A general-purpose finger for a parallel gripper, supplied in pairs for training cells where crashes are routine. Measure x outward from the gripping face, y from the middle and z from the seat. The finger stands on two steel ribs, each 20 x 6, from x = 5 to 25 and centred on y = ±13. Each rib has an M3 thread, 6 deep, at x = 11 and a 3 H7 hole, 5 deep, at x = 18, both at y = ±12.5. The opposite finger's face meets this one at x = 0 when shut. A cover lies 3.5 mm below the seat. Grip force is 100 N on parts up to 1.5 kg. The tip must also stand static moments of 15.8 N m along y and 9.6 N m along x, both taken about a line 16.5 mm below the seat. Height limit 54 mm. It has to be changed with one hex key, from above. 1,000 a year.

I make it an L: a flat blade for gripping and a foot that spans both ribs. The blade is 39 mm high, 38 wide and 5 thick. At that height 9.6 N m is 9,600 / 55.5 = 173 N at the tip. Just above the root this bends the blade with 5.5 N m, about 37 MPa, which 6061-T6 takes easily. So the finger is milled aluminium, anodised, and cheap to replace.

The foot is 32 wide, 6 thick and ends flush with the ribs at x = 25. Two M3 screws go in from above, with their heads sunk 3.1 mm. If the tip is pushed inward, the foot pivots on the ribs' inner edge, and each screw sees 173 x 39 / 6 / 2 = 562 N.

Two dowels pressed 3.5 mm into the underside locate the finger, so a new one comes back to the same place. The gripping face is one plane from seat to tip, with nothing past x = 0. The top corners have R6 and the back edges R3, since hands work nearby.

The part in FreeCAD (millimetres):

```python
"""Finger. x = 0 is the gripping face."""

import math

import FreeCAD as App
import Part
from FreeCAD import Vector

CLEARANCE = {2.5: 2.9, 3: 3.4}
DOWEL_PRESS = 2.98
DOWEL_SHORT = 3.5  # a dowel's shorter end
LEAD_IN = 0.3
RIB_FROM = 5
RIB_L = 20
RIB_TO = RIB_FROM + RIB_L
JAW_SCREW_X = 11
JAW_PIN_X = 18
JAW_HOLE_Y = 12.5
BLADE_W, BLADE_T, BLADE_H, BLADE_CORNER_R, BLADE_BACK_R = 38, 5, 39, 6, 3
FINGER_FOOT_W, FINGER_FOOT_T, FINGER_ROOT_R = 32, 6, 1
FINGER_BORE_D, FINGER_BORE_DEPTH = 5.7, 3.1
UP = Vector(0, 0, 1)
DOWN = Vector(0, 0, -1)


def hole(d, depth, start, direction, lead=0):
    """A hole's cutter from start along direction, with a 45 degree lead-in."""
    cutter = Part.makeCylinder(d / 2, depth, start, direction)
    if lead:
        cutter = cutter.fuse(Part.makeCone(d / 2 + lead, d / 2, lead, start, direction))
    return cutter


def reamed(d, depth, start, direction):
    """A blind dowel hole's cutter."""
    return hole(d, depth, start, direction, LEAD_IN)


blade = Part.makeBox(BLADE_T, BLADE_W, BLADE_H, Vector(0, -BLADE_W / 2, 0))
corners = [e for e in blade.Edges
           if abs(e.CenterOfMass.x - BLADE_T / 2) < 0.01 and e.CenterOfMass.z > BLADE_H - 0.01]
blade = blade.makeFillet(BLADE_CORNER_R, corners)
back = [e for e in blade.Edges
        if e.CenterOfMass.x > BLADE_T - 0.01 and e.CenterOfMass.z > 0.01]
blade = blade.makeFillet(BLADE_BACK_R, back)

y = -FINGER_FOOT_W / 2
root_start = Vector(BLADE_T + FINGER_ROOT_R, y, FINGER_FOOT_T)
root_end = Vector(BLADE_T, y, FINGER_FOOT_T + FINGER_ROOT_R)
root_offset = FINGER_ROOT_R * (1 - math.sqrt(0.5))
root_middle = Vector(BLADE_T + root_offset, y, FINGER_FOOT_T + root_offset)
outline = Part.makePolygon([
    root_end,
    Vector(BLADE_T, y, 2 * FINGER_FOOT_T),
    Vector(0, y, 2 * FINGER_FOOT_T),
    Vector(0, y, 0),
    Vector(RIB_TO, y, 0),
    Vector(RIB_TO, y, FINGER_FOOT_T),
    root_start,
])
root = Part.Arc(root_start, root_middle, root_end).toShape()
foot = Part.Face(Part.Wire(outline.Edges + [root])).extrude(Vector(0, FINGER_FOOT_W, 0))

finger = blade.fuse(foot).removeSplitter()

for y in (-JAW_HOLE_Y, JAW_HOLE_Y):
    screw = Vector(JAW_SCREW_X, y, FINGER_FOOT_T)
    finger = finger.cut(hole(CLEARANCE[3], FINGER_FOOT_T, screw, DOWN))
    finger = finger.cut(hole(FINGER_BORE_D, FINGER_BORE_DEPTH, screw, DOWN))
    finger = finger.cut(reamed(DOWEL_PRESS, DOWEL_SHORT, Vector(JAW_PIN_X, y, 0), UP))

result = finger.removeSplitter()
Part.show(result)
```
